- A removable panel on a robot's elbow. It carries the conduit that brings the cables in, and the connector behind it.
- Origin: the lower left housing screw, seen from outside; sizes in mm, across then up.
- Housing screws, M4: 0 and 52 across; 0, 81 and 162 up. A gasket lies on the milled ledge.
- The opening to cover is about 56 × 168, centred at (26, 81). The housing screws enter 10 mm bosses that stand in its edge, flush with the ledge.
- Conduit gland, M40 thread, 46 across its flats: (26, 34).
- Connector, two M4 screws: (26, 98) and (26, 150).
- The conduit swings with the elbow and pulls on its gland.
- An M5 earth screw is needed, clear of gland and connector.
- Metal dust, splashes.
- 300 pieces a year.

The conduit pulls on a panel that is held only at its edge, so stiffness sets the thickness. I use 3.04 mm DC01 steel: against 1.9 mm sheet, it is (3.04 / 1.9)³ = 4 times as stiff in bending.

The blank is 66 × 178 mm with 8 mm corners, which puts every housing screw 7 or 8 mm from the edge and covers the opening all round. Laser cutting makes the outline and all plain holes in one go: 5 mm for the M4 screws and 40.5 mm for the gland.

The earth thread sits at (15, 66), between gland and connector. It is tapped straight into the plate, nearly four turns of M5.

Tumbling breaks the edges. Grey powder coat follows, masked at the earth point to leave bare metal under the lug.

The model, in CadQuery:

```python
"""Side plate, seen from outside, with its inner face on z = 0. The lower left housing screw, the brief's origin, lies at (131, 84)."""

import cadquery as cq

THICK = 3.04
COARSE = {4: 5, 5: 6, 6: 7}  # clearance holes that the laser cuts

SIDE_BOX, SIDE_SCREWS = (124, 190, 76, 254), [(x, z) for x in (131, 183) for z in (84, 165, 246)]
CONDUIT_PORT = (157, 118)

GLAND_HOLE = 40.5
SIDE_BLOCK, SIDE_BLOCK_SPREAD, SIDE_EARTH = (CONDUIT_PORT[0], 208), 26, (146, 150)
SIDE_BLOCK_SCREWS = [(SIDE_BLOCK[0], SIDE_BLOCK[1] + side * SIDE_BLOCK_SPREAD) for side in (-1, 1)]

u0, u1, v0, v1 = SIDE_BOX

plate = (
    cq.Workplane("XY")
    .moveTo((u0 + u1) / 2, (v0 + v1) / 2)
    .rect(u1 - u0, v1 - v0)
    .extrude(THICK)
    .edges("|Z")
    .fillet(8)
    .faces(">Z")
    .workplane(origin=(0, 0, 0))
    .pushPoints(SIDE_SCREWS + SIDE_BLOCK_SCREWS)
    .hole(COARSE[4])
    .faces(">Z")
    .workplane(origin=(0, 0, 0))
    .pushPoints([CONDUIT_PORT])
    .hole(GLAND_HOLE)
    # earth screw, M5 tapped through
    .faces(">Z")
    .workplane(origin=(0, 0, 0))
    .pushPoints([SIDE_EARTH])
    .hole(5)
)

result = plate
```
